A stepper motor lifts the pen of a small plotter by turning a cam under a pin. All sizes run from the motor's axis and its front face.

The pin is 4 mm thick and moves straight up and down above the axis. Its centre is 8 mm up with the pen down, and 19 mm up when the slide meets its stop. The cam must be able to push it slightly past that, so that the stop is found for certain.

The shaft is 5 mm, with a flat 2 mm from the axis that begins 7 mm from the face. A bracket fills the first 3 mm, and the slide's back is at 13 mm. The pin reaches back from there to 8 mm. A guide rail and screw heads begin 19 mm from the axis.

The pin presses with less than 1 N in use, many thousand strokes a year. When the motor stalls against the slide's stop, its 80 N mm raise that to about 21 N. We need 2,000 cams a year, and each must come off the shaft for service.

A round disc on an off-centre bore gives a smooth lift and can be turned. With radius r and offset e, the low side asks for r + 2 - e = 8. The top asks for r + 2 + e above 19, so e must exceed 5.5 mm. The guide rail, 19 mm away, needs r + e below 19, so e must stay under 6.5. I take e = 6 and r = 12: the disc could lift 12 mm against the 11 needed, and sweeps 18 mm.

It is 8 mm thick, with 1 mm to the bracket and 1 mm to the slide.

An M3 set screw on the flat holds it. It sits in the high side, which the pin never reaches, since the slide stops after 152 degrees of turn. The thread runs 8 mm out from the axis, and a 3.6 mm hole beyond it admits the key.

The material is 6061-T6 bar, turned, reamed and tapped in a jig. Anodising guards the rim against the sliding pin.

The part in CadQuery (millimetres):

```python
"""Cam. About its bore, with the low side toward +y and its back on z = 0, which is 4 mm in front of the motor's face. The set screw lies in the high side, which never reaches the pin."""

import cadquery as cq

SHAFT_D = 5
CAM_D = 24
CAM_T = 8
CAM_OFF = 6
CAM_BORE = SHAFT_D + 0.02
CAM_SCREW, CAM_TAPPED, TAP_WAY = 5, 8, 3.6  # the set screw's height, its thread's reach from the axis, the hole beyond
BREAK = 0.3  # turned edges

cam = (
    cq.Workplane("XY", origin=(0, -CAM_OFF, 0))
    .circle(CAM_D / 2)
    .extrude(CAM_T)
    .edges("%CIRCLE")
    .chamfer(BREAK)
)
bore = cq.Workplane("XY").circle(CAM_BORE / 2).extrude(CAM_T)

screw_plane = cq.Workplane("XZ", origin=(0, -CAM_TAPPED, CAM_SCREW))
thread = screw_plane.circle(1.5).extrude(-CAM_TAPPED)
way = screw_plane.circle(TAP_WAY / 2).extrude(CAM_D, combine=False)

result = cam.cut(bore).cut(thread).cut(way)
```
